- Stops an encoder's body from turning with the motor shaft that carries it, while letting it follow the shaft.
- Datum: shaft axis and the front face of the encoder's body, z rearward, mm.
- Encoder body: 35 across, 19 opening; it rests on a raised strip 6 wide, with M2 threads 15.5 from the axis at 90° and 270°.
- Motor: two posts with M3 threads, 29 from the axis at 0° and 180°, tops at z = -5.
- Motion: shaft moves about 0.07 along the axis as it warms, plus slight wobble every turn, at up to 3,000 rpm.
- The body must be adjustable by 7° either way before it is clamped.
- 20,000 a year.

Twist must be blocked, but tilt and movement along the axis allowed, which is what a thin flat spring does: stiff in its own plane, soft across it. Stainless 301 strip, 0.3 thick, is stamped and bent in a progressive die.

A ring, 36 outside and 23 inside, is screwed to the encoder at two points. Two wings, 16 wide, leave it at right angles to those points. Tilt about one axis bends the wings, and tilt about the other bends the ring. The ring touches only the raised strip, so it is free to flex on both sides of it.

The wings step forward by 4.7, which with the sheet's thickness brings them from the body's face down to the posts. Their bends have a 1.8 radius, six times the thickness, to spare the hard strip. Each wing has an arc-shaped slot, 3.4 wide, that gives the 7° of adjustment each way under its M3 screw.

CAD program (build123d, mm):

```python
"""Tether. z = 0 is the front of its ring, 0.3 in front of the encoder body's face; the wings step forward onto the motor's posts."""

import math
from build123d import *

REAR_Z = 69
CLEAR = {2: 2.4, 2.5: 2.9, 3: 3.4, 4: 4.5, 5: 5.5}
EAR_X = 29
EAR_H = 34.5
ENCODER_Z = 108.5
ENCODER_D = 35
ENCODER_SCREW = 2
ENCODER_CIRCLE = 31
BOARD_ANGLES = (90, 210, 330)
TETHER_T, TETHER_R, TETHER_W, TETHER_HOLE, TETHER_STEP_X, TETHER_END, TETHER_CORNER = 0.3, 1.8, 16, 23, 21.5, 34, 2
TETHER_SCREW = 3
TETHER_SWING = 7
TETHER_ANGLES = (90, 270)
TETHER_RISE = ENCODER_Z - TETHER_T - REAR_Z - EAR_H


def polar(r, degrees):
    return r * math.cos(math.radians(degrees)), r * math.sin(math.radians(degrees))


def on_circle(diameter, first, count=4):
    return [polar(diameter / 2, first + k * 360 / count) for k in range(count)]


def outline(corners):
    """A face through corners (x, y) or (x, y, radius)."""
    with BuildSketch(mode=Mode.PRIVATE) as sketch:
        with BuildLine():
            radii = [c[2] if len(c) > 2 else 0 for c in corners]
            if any(radii):
                FilletPolyline(*[c[:2] for c in corners], radius=radii, close=True)
            else:
                Polyline(*corners, close=True)
        make_face()
    face = sketch.face()
    return face if face.normal_at().Z > 0 else -face


EARS = on_circle(2 * EAR_X, 0, 2)
BOARD_SCREWS, TETHER_FIXES = ([polar(ENCODER_CIRCLE / 2, a) for a in angles] for angles in (BOARD_ANGLES, TETHER_ANGLES))


def tether_slot(x):
    """The arc along which a wing turns under its screw, to set the encoder's zero."""
    return SlotArc(Edge.make_three_point_arc(polar(x, -TETHER_SWING), (x, 0), polar(x, TETHER_SWING)), CLEAR[TETHER_SCREW], mode=Mode.PRIVATE).face()


TETHER_RIM = ENCODER_D / 2 + 0.5

t, r, x, low = TETHER_T, TETHER_R, TETHER_STEP_X, -TETHER_RISE
half = [(TETHER_END, low), (TETHER_END, low + t), (x + t, low + t, r), (x + t, t, r + t)]
under = [(x, 0, r), (x, low, r + t)]
flip = lambda points: [(-p[0], *p[1:]) for p in points]
with BuildPart() as part:
    extrude(Plane.XZ * outline([*half, *flip(half[::-1]), *flip(under[::-1]), *under]), TETHER_RIM, both=True)
    with BuildSketch(Plane.XY.offset(low)):
        Circle(TETHER_RIM)
        RectangleRounded(2 * TETHER_END, TETHER_W, TETHER_CORNER)
        Circle(TETHER_HOLE / 2, mode=Mode.SUBTRACT)
        with Locations(*TETHER_FIXES):
            Circle(CLEAR[ENCODER_SCREW] / 2, mode=Mode.SUBTRACT)
        for side, _ in EARS:
            add(tether_slot(side), mode=Mode.SUBTRACT)
    extrude(amount=t - low, mode=Mode.INTERSECT)

result = part.part
```
